- Lies between a latch cam and its nut on the end of a door handle's spindle, and lets the nut clamp cams of any thickness from 2.5 to 5 mm.
- Datum: the spindle's shoulder, where the cam starts.
- Spindle: square of 7.9 with 0.5 mm corners, from 0 to 4 mm; then an M8 thread.
- Nut: M8, bearing face 12.9 mm across, tightened to 6 Nm, which gives about 3.8 kN.
- Thread left for washer and nut beyond the thickest cam: 11 mm, of which the nut takes 8.
- Inside an outdoor cabinet, -30 to 70 °C.
- 50,000 a year.

With a 2.5 mm cam the square stands 1.5 past it, and the nut would jam on the square's end before it clamped. So the washer has a square hole of 8.2 and slides onto the square. At 2 thick it ends 0.5 beyond the square, and the nut bears on the washer alone. With a 5 mm cam, washer and nut take 10 of the 11 mm.

The outside is 16 across. That leaves 2.4 of metal at the hole's corners, enough for a clean blank. The corners span 11.2, so the nut's face covers them all round.

It is stamped from DC01 steel, pierced and then blanked, and zinc plated against damp.

The part in FreeCAD (millimetres):

```python
"""Cam washer. z = 0 is its face on the cam, 2.5 to 5 mm from the spindle's shoulder; z runs towards the nut."""

import FreeCAD as App
import Part
from FreeCAD import Vector

SQUARE_R = 0.5
WASHER_D = 16
WASHER_T = 2
WASHER_HOLE = 8.2

hole = Part.makeBox(
    WASHER_HOLE, WASHER_HOLE, WASHER_T, Vector(-WASHER_HOLE / 2, -WASHER_HOLE / 2, 0)
)
upright = [
    e
    for e in hole.Edges
    if abs(e.Vertexes[0].Z - e.Vertexes[1].Z) > WASHER_T / 2
]
hole = hole.makeFillet(SQUARE_R, upright)

result = Part.makeCylinder(WASHER_D / 2, WASHER_T).cut(hole)
Part.show(result)
```
